Fixed foot of a palletizing robot that turns on it about a vertical axis. Datum: centre of the underside, z up.
- Stand below: eight M20 bolts at (±350, ±245) and (±245, ±350); 20 mm locating pins, 25 high, at (-335, -335) and (335, 335).
- Swivel reducer: fixed face at z 258, 300 pilot, twelve M16 from below on radius 122, grease entry at radius 130. Its 360 mm case turns above z 268.
- Around the reducer, the turning housing starts at z 306.
- Cable tube, 90 mm, turns on the axis down to z 238; seal 115 x 12. Its cables need a loop inside.
- Covers: connector plate 250 x 160, battery hatch 164 x 96, floor cover 446 round.
- A stop dog at radius 285 hangs to z 202 and strikes with 27.5 kN.
- Zeroing: when the robot faces -y, an 8 mm pin through the turning housing enters the top rim at radius 234, 30 degrees from +x toward +y.
- Tilting moment 20.6 kNm.
- A crane lifts the whole robot by this part.
- Dust and hosing, IP65. 200 a year.

The part needs a closed room for cables, a stiff deck and wide feet, so I cast it in ductile iron round a main core. At 200 a year the pattern pays.

The feet reach 820 mm across. Tilting straight toward an M20, 427 mm out, loads it with 20.6 x 0.427 / 0.73 = 12 kN, which is little for that size. The reducer's screws see up to 28 kN each, so the deck is 36 mm thick between their heads and the reducer's face.

A drum of 305 mm radius with a 14 mm wall holds the cable loop and narrows to a neck of 205 mm radius. Eight ribs, 24 mm thick at the foot, carry the drum's load into the 45 mm feet. A lug about 32 mm wide on the neck rises to z 250, 48 mm above the end of the hanging dog, so it still catches the dog when that swings aside.

Machining is kept to the holes, the top rim and the seats: feet, reducer bore, screw lands and cover faces. Four M20 threads in the feet take lifting eyes.

Hose water can get through the 4 mm slot under the turning housing into the well round the reducer. Without a drain it would stand 38 mm deep there, from z 264 to the rim at z 302, and soak the reducer's seal. So an 8 mm hole is drilled level through the flare at the front (-y). Its centre is at z 266, which puts its lowest line 2 mm under the well's floor: that floor is left as cast, and a hole flush with it could end up behind a sill. The flare slopes where the hole enters, so an end mill starts it.

The model, in CadQuery:

```python
"""Base."""

import math
import cadquery as cq

BASE_FRONT = -90
DRAFT = 1.5
LEAD_IN = 1
DRILL_POINT = 140
FIXTURE_TAP = 10  # jacking holes, by which the castings are also screwed down for machining
METRIC = {3: (0.5, 2.5, 3.4, 5.5, 6.5), 4: (0.7, 3.3, 4.5, 7, 8), 5: (0.8, 4.2, 5.5, 8.5, 10), 6: (1, 5, 6.6, 10, 11),
          8: (1.25, 6.8, 9, 13, 15), 10: (1.5, 8.5, 11, 16, 18), 12: (1.75, 10.2, 13.5, 18, 20),
          16: (2, 14, 17.5, 24, 26), 20: (2.5, 17.5, 22, 30, 33)}
CORD, GROOVE_W, GROOVE_DEPTH = 3, 4, 2.3  # O-rings
WAY_D, WAY_RING = 5, 12  # a grease way, and the mean diameter of the O-ring where it crosses a joint
MASTER_PIN, MASTER_DEPTH = 8, 12  # each axis is zeroed by a ground pin or gauge in two reamed holes
BASE_W, FOOT_IN, FOOT_T, FOOT_R, RIB_T = 820, 172, 45, 110, 24
DRUM_R, DRUM_Z, DRUM_WALL = 305, (20, 195), 14
NECK_R, FLARE_R, FLARE_Z, BASE_TOP = 205, 250, 262, 302
WELL_R, DECK_Z, SCREW_LAND = 188, (222, 264), (204, 286)
WELL_DRAIN = (8, 266)  # diameter and height: it cuts 2 mm under the well's cast floor, so that no sill holds water
SHOULDER_T, FLOOR_HOLE, FLOOR_LAND, CARRIER_RING = 24, 400, 18, 170
COVER_D, COVER_SCREWS = 446, (8, 424)
FEED_PAD = (204, 276, 70, 22)  # the floor is thicker from each foot to the cover's land, which it feeds as the iron freezes: radii, width and thickness
BASE_BOLTS = [(sx * x, sy * y) for sx in (-1, 1) for sy in (-1, 1) for x, y in ((350, 245), (245, 350))]
SPOT_D, SPOT_Z = 42, FOOT_T - 2  # spot faces under the bolts and the lifting eyes
BASE_DOWELS = [(-335, -335), (335, 335)]
DOWEL_HEAD = (20, 25)
BASE_EYES, EYE_BOLT = (4, 820), (20, 30, 40, 72)  # DIN 580: thread, its length, the ring's bore and outside; the robot is lifted by these, folded
BASE_JACKS, JACK_RECESS = [(sx * 242, sy * 242) for sx in (-1, 1) for sy in (-1, 1)], (40, 8)
WAIST_INLET = (120, 240, 130)  # grease enters under the J1 reducer: angle, height and radius of its way
J1_MASTER = (234, 120)  # radius, and angle from the front
PORT_Z = 108
HATCH_Y = -318
HATCH_SIZE = (164, 96)
HATCH_OPENING = (122, 62)
PANEL_Y = 390
PANEL_SIZE = (250, 160)
PANEL_OPENING = (200, 120)
BOX_Y, BASE_EARTH = 264, (78, 30)  # the box's back wall, whose grommet holds the cables, and the earth screw in it
PORT_TAP, PORT_DEPTH, PORT_EDGE, PORT_RIM = 5, 11, 9, 4
TUBE_D = 90
TUBE_BORE = 78
WAIST_RV = dict(out=300, out_r=122, out_angles=(36, 52, 68, 84), out_screw=16)
WAIST_Z = 258  # the reducer's output face
TUBE_SEAL = (90, 115, 12)
BASE_LUG = (32, 300, 250)


def polar(radius, angle):
    return radius * math.cos(math.radians(angle)), radius * math.sin(math.radians(angle))


def circle_of(screws):
    """The centres of a bolt circle (count, diameter, ...)."""
    return [polar(screws[1] / 2, 360 * k / screws[0]) for k in range(screws[0])]


def corners(w, h):
    return [(sx * w / 2, sy * h / 2) for sx in (-1, 1) for sy in (-1, 1)]


def output_holes(rv):
    """A reducer's output screws stand in three groups, between its crankshafts."""
    return [polar(rv["out_r"], 120 * k + a) for k in range(3) for a in rv["out_angles"]]


def port_holes(size):
    return corners(size[0] - 2 * PORT_EDGE, size[1] - 2 * PORT_EDGE)


def outline(points):
    """The polygon through (x, y) points; a third number rounds that corner."""
    sketch = cq.Sketch().polygon([p[:2] for p in [*points, points[0]]])
    for x, y, r in (p for p in points if len(p) > 2):
        sketch = sketch.reset().vertices(cq.NearestToPointSelector((x, y, 0))).fillet(r)
    return sketch.reset()


def rounded_box(x0, x1, y0, y1, r):
    return outline([(x0, y0, r), (x1, y0, r), (x1, y1, r), (x0, y1, r)])


def mound(sketch, height, edge=0, draft=DRAFT):
    """A drafted body standing on XY, with its top edge rounded."""
    body = cq.Workplane("XY").placeSketch(sketch).extrude(height, taper=draft)
    return body.faces(">Z").edges().fillet(edge) if edge else body


def spun(points):
    """A body of revolution about Z through (diameter, z) points; a third number rounds that corner."""
    section = outline([(p[0] / 2, *p[1:]) for p in points])
    return cq.Workplane("XZ").placeSketch(section).revolve(360, (0, 0, 0), (0, 1, 0))


def turned(body, angle):
    return body.rotate((0, 0, 0), (0, 0, 1), angle)


def seat(d, depth):
    """A machined bore going down from z = 0, with a lead-in."""
    return spun([(0, 1), (d + 2 * LEAD_IN, 1), (d + 2 * LEAD_IN, 0), (d, -LEAD_IN), (d, -depth), (0, -depth)])


def tapped(size, depth, through=False):
    """A tapped hole going down from z = 0; a blind one is drilled three pitches deeper."""
    pitch, drill = METRIC[size][:2]
    floor = depth + 3 * pitch
    end = [(0, -depth)] if through else [(drill, -depth), (drill, -floor), (0, -floor - drill / 2 / math.tan(math.radians(DRILL_POINT / 2)))]
    return spun([(0, 2), (size, 2), (size, -depth), *end])


def plain_hole(d, depth, head=0, sunk=0):
    """A drilled hole going down from z = 0, with a counterbore if a head is sunk."""
    return spun([(0, 2), (head or d, 2), *([(head, -sunk), (d, -sunk)] if head else []), (d, -depth), (0, -depth)])


def clearance(size, depth):
    return plain_hole(METRIC[size][2], depth)


def ring_groove(mean):
    return spun([(mean - GROOVE_W, 1), (mean + GROOVE_W, 1), (mean + GROOVE_W, -GROOVE_DEPTH), (mean - GROOVE_W, -GROOVE_DEPTH)])


def at(x, y, z=0):
    return cq.Location((x, y, z))


def radial(angle, radius, z):
    """The place on a round face about Z whose own Z points outward."""
    return cq.Location((0, 0, 0), (0, 0, 1), angle) * cq.Location((radius, 0, z), (0, 1, 0), 90)


FLIP = cq.Location((0, 0, 0), (1, 0, 0), 180)


def spots(place, points):
    return [place * at(x, y) for x, y in points]


def cut_at(body, places, tool):
    """Takes a tool body out of a piece, at each place."""
    solid = tool.solids().val()
    return body.cut(cq.Compound.makeCompound([solid.moved(place) for place in places]))


def grease_way(body, port, size, mouth, reach, drop):
    """A tapped port whose way runs inward, and turns up to its mouth in an O-ring's recess."""
    body = cut_at(body, [port], tapped(size, PORT_DEPTH))
    body = cut_at(body, [port], plain_hole(METRIC[size][1], reach + WAY_D))
    return cut_at(body, [mouth], plain_hole(WAY_D, drop, WAY_RING + CORD, GROOVE_DEPTH))


def port_place(y):
    """The place on an upright port face whose own Z points outward."""
    return cq.Location((0, y, PORT_Z), (1, 0, 0), -90 if y > 0 else 90)


def port_plug(y, opening, depth):
    """The cored opening through the base's wall at the battery hatch or the connector box."""
    w, h = opening
    return (cq.Workplane(cq.Plane(port_place(y))).workplane(offset=5)
            .placeSketch(rounded_box(-w / 2, w / 2, -h / 2, h / 2, 10)).extrude(-depth - 5))


BOX_BACK = port_place(BOX_Y)


def base_body():
    half, low = BASE_W / 2, DRUM_Z[0]
    foot = outline([(FOOT_IN, FOOT_IN, 10), (half, FOOT_IN, 20), (half, half, FOOT_R), (FOOT_IN, half, 20)])
    rib_y, rib_z = FOOT_IN + 3 + RIB_T / 2, (FOOT_T - 5, DRUM_Z[1] - 14)
    rib_foot = rounded_box(200, half - 14, rib_y - RIB_T / 2, rib_y + RIB_T / 2, 8)
    rib_top = rounded_box(200, DRUM_R + 5, rib_y - (RIB_T - 7) / 2, rib_y + (RIB_T - 7) / 2, 7)
    rib = (cq.Workplane("XY", origin=(0, 0, rib_z[0]))
           .placeSketch(rib_foot, rib_top.moved(at(0, 0, rib_z[1] - rib_z[0]))).loft()
           .faces(">Z").edges().fillet(5))
    corner = (mound(foot, FOOT_T - low, 5).translate((0, 0, low))
              .union(mound(foot, low).mirror("XY").translate((0, 0, low)))
              .union(rib)
              .union(rib.mirror((1, -1, 0))))

    body = spun([(0, FLOOR_LAND), (COVER_D + 4, FLOOR_LAND), (COVER_D + 6, low), (2 * DRUM_R, low), (2 * DRUM_R - 9, DRUM_Z[1], 22), (2 * NECK_R, DRUM_Z[1], 16), (2 * NECK_R, FLARE_Z, 30),
                 (2 * FLARE_R, BASE_TOP - 8, 4), (2 * FLARE_R - 0.5, BASE_TOP), (0, BASE_TOP)])
    for k in range(4):
        body = body.union(turned(corner, 90 * k))
    for y, (w, h) in ((HATCH_Y, HATCH_SIZE), (PANEL_Y, PANEL_SIZE)):
        y0, y1 = sorted((y / 2, y + math.copysign(20, y)))
        pad = mound(rounded_box(-w / 2 - 12, w / 2 + 12, y0, y1, 8), PORT_Z + h / 2 + PORT_RIM - low, 7)
        pad = pad.intersect(cq.Workplane("XY").box(BASE_W, 2 * abs(y), BASE_W))
        body = body.union(pad.translate((0, 0, low)))
    width, reach, top = BASE_LUG
    lug = mound(rounded_box(NECK_R - 20, reach, -width / 2 - 3, width / 2 + 3, 8), top - PORT_Z, 4)
    return body.union(turned(lug.translate((0, 0, PORT_Z)), BASE_FRONT + 180))


def base_room():
    inner, low, ceiling = DRUM_R - DRUM_WALL, DRUM_Z[0], DRUM_Z[1] - SHOULDER_T
    floor = low + DRUM_WALL
    room = spun([(0, -10), (2 * inner, -10), (2 * inner, low), (COVER_D + 6, low), (COVER_D + 4, FLOOR_LAND), (FLOOR_HOLE, FLOOR_LAND),
                 (FLOOR_HOLE, floor + 4, 3), (COVER_D, floor + 4), (COVER_D + 30, floor),
                 (2 * inner, floor, 10), (2 * inner - 9, ceiling, 14), (2 * NECK_R - 50, ceiling, 14),
                 (2 * NECK_R - 54, DECK_Z[0] + 6, 10), *((SCREW_LAND[k], DECK_Z[0] + z) for k, z in ((1, 6), (1, 0), (0, 0), (0, 6))),
                 (TUBE_D + 6, DECK_Z[0] + 6), (TUBE_D + 6, DECK_Z[1]), (2 * WELL_R, DECK_Z[1], 8), (2 * WELL_R + 3, BASE_TOP + 10), (0, BASE_TOP + 10)])
    start, end, width, thick = FEED_PAD
    pad = mound(rounded_box(start, end, -width / 2, width / 2, 10), thick, 1.5).translate((0, 0, low))
    for k in range(4):
        room = room.cut(turned(pad, 45 + 90 * k))
    # the edges where the pads rise from the floor
    room = (room.edges(cq.selectors.BoxSelector((-DRUM_R, -DRUM_R, floor - 1), (DRUM_R, DRUM_R, floor + 5), boundingbox=True))
            .filter(lambda e: e.Length() < width and abs(abs(e.Center().x) - abs(e.Center().y)) < width)
            .fillet(2))
    side = PANEL_OPENING[0] / 2 + DRUM_WALL
    box = mound(rounded_box(-side, side, BOX_Y - DRUM_WALL, PANEL_Y, 10), DRUM_Z[1] - low, draft=0)
    grommet = plain_hole(TUBE_BORE, DRUM_WALL + 2).solids().val().moved(BOX_BACK)
    return (room.cut(box.translate((0, 0, low)))
            .union(port_plug(HATCH_Y, HATCH_OPENING, 70))
            .union(port_plug(PANEL_Y, PANEL_OPENING, PANEL_Y - BOX_Y))
            .union(cq.Workplane(obj=grommet)))


def jack_recess():
    return mound(cq.Sketch().circle(JACK_RECESS[0] / 2), JACK_RECESS[1] + 5, 3, 5).translate((0, 0, -5))


BASE_UNDER, EARTH_BOSS = at(0, 0, FLOOR_LAND) * FLIP, BOX_BACK * at(*BASE_EARTH)
EYE_SEATS = [at(*polar(BASE_EYES[1] / 2, 45 + 90 * k), SPOT_Z) for k in range(BASE_EYES[0])]
BOLT_SEATS = spots(at(0, 0, SPOT_Z), BASE_BOLTS)
INLET_PORT, INLET_MOUTH = radial(WAIST_INLET[0], NECK_R, WAIST_INLET[1]), at(*polar(WAIST_INLET[2], WAIST_INLET[0]), WAIST_Z)
BASE_MASTER = at(*polar(J1_MASTER[0], BASE_FRONT + J1_MASTER[1]), BASE_TOP)

part = base_body().cut(base_room())
part = cut_at(part, [at(0, 0, DECK_Z[1])], seat(WAIST_RV["out"], DECK_Z[1] - WAIST_Z))
part = cut_at(part, [at(0, 0, WAIST_Z)], seat(*TUBE_SEAL[1:]))
part = cut_at(part, [at(0, 0, WAIST_Z)], ring_groove(CARRIER_RING))
part = cut_at(part, spots(BASE_UNDER, circle_of(COVER_SCREWS)), tapped(PORT_TAP, PORT_DEPTH))
part = cut_at(part, [EARTH_BOSS], tapped(6, DRUM_WALL, True))
part = cut_at(part, spots(at(0, 0, WAIST_Z), output_holes(WAIST_RV)), clearance(WAIST_RV["out_screw"], 45))
part = cut_at(part, BOLT_SEATS + EYE_SEATS, plain_hole(SPOT_D, 1).translate((0, 0, 1)))
part = cut_at(part, BOLT_SEATS, clearance(20, SPOT_Z))
part = cut_at(part, EYE_SEATS, tapped(EYE_BOLT[0], SPOT_Z, True))
part = cut_at(part, [at(x, y) * FLIP for x, y in BASE_DOWELS], seat(DOWEL_HEAD[0], FOOT_T))
part = grease_way(part, INLET_PORT, FIXTURE_TAP, INLET_MOUTH, NECK_R - WAIST_INLET[2], WAIST_Z - WAIST_INLET[1])
part = cut_at(part, [BASE_MASTER], plain_hole(MASTER_PIN, MASTER_DEPTH))
part = cut_at(part, [radial(BASE_FRONT, FLARE_R, WELL_DRAIN[1])], plain_hole(WELL_DRAIN[0], FLARE_R - WELL_R + 10))  # reaches past the fillet round the well's floor
part = cut_at(part, spots(at(0, 0), BASE_JACKS), jack_recess())
part = cut_at(part, spots(at(0, 0, FOOT_T), BASE_JACKS), tapped(FIXTURE_TAP, FOOT_T, True))
for y, size in ((HATCH_Y, HATCH_SIZE), (PANEL_Y, PANEL_SIZE)):
    part = cut_at(part, spots(port_place(y), port_holes(size)), tapped(PORT_TAP, PORT_DEPTH))

result = part
```
